In a sprung arm support, a sliding carriage pulls on the crank of a lever. This piece connects the two.

Datum: the upper pin's centre, with the lower pin 124 mm away.

- Both pins are 6 mm thick and stand across slots 4.5 mm wide, one in the lever and one in the carriage. The carriage's slot is 7 mm deep behind its pin.
- Plain plastic bushes, 6 × 8 × 4 mm, are stocked for both ends.
- The lever turns through 155 degrees. With it right down, a solid corner of the lever comes within 3 mm of the line between the pins, 21 mm from the datum.
- Tension of up to 400 N, never a push; 2,000 strokes a day, dry and dusty.
- 480 a year.

Since it is only ever pulled, the link can be a flat strip with an eye at each end, laser-cut from 4 mm aluminium sheet. That thickness matches the bushes and leaves 0.5 mm in the slots.

The lever's corner sets the width. With 3 mm from the centre line to that corner, a 5 mm shank passes 0.5 mm clear. Its section of 20 mm² sees 400/20 = 20 MPa, so soft 5052 sheet is ample.

Each eye is 12 mm across, which fits the carriage's 7 mm of depth with 1 mm over. Beside the 8 mm bush hole, 2 × 2 × 4 = 16 mm² remain, at 25 MPa. Radii of 10 mm lead from shank to eye, so repeated loading finds no sharp corner.

A laser-cut hole is too rough for a press fit. Both holes are drilled and reamed in one jig, which also holds the 124 mm, and tumbling takes off the burrs.

The model, in OpenSCAD:

```openscad
// Pull link.

$fn = 96;

PULL_L = 124;
PULL_W = 5;
PULL_T = 4;
PULL_EYE_R = 6;
PULL_BLEND = 10;
PULL_BUSH_D = 8;

eps = 0.01;

// The upper eye lies round the origin.
module pull_link_blank() {
    offset(r = -PULL_BLEND) offset(delta = PULL_BLEND) {
        translate([-PULL_W / 2, -PULL_L])
            square([PULL_W, PULL_L]);
        for (y = [0, -PULL_L])
            translate([0, y])
                circle(r = PULL_EYE_R);
    }
}

module pull_link() {
    difference() {
        linear_extrude(height = PULL_T)
            pull_link_blank();
        for (y = [0, -PULL_L])
            translate([0, y, -eps])
                cylinder(h = PULL_T + 2 * eps, d = PULL_BUSH_D);
    }
}

pull_link();
```
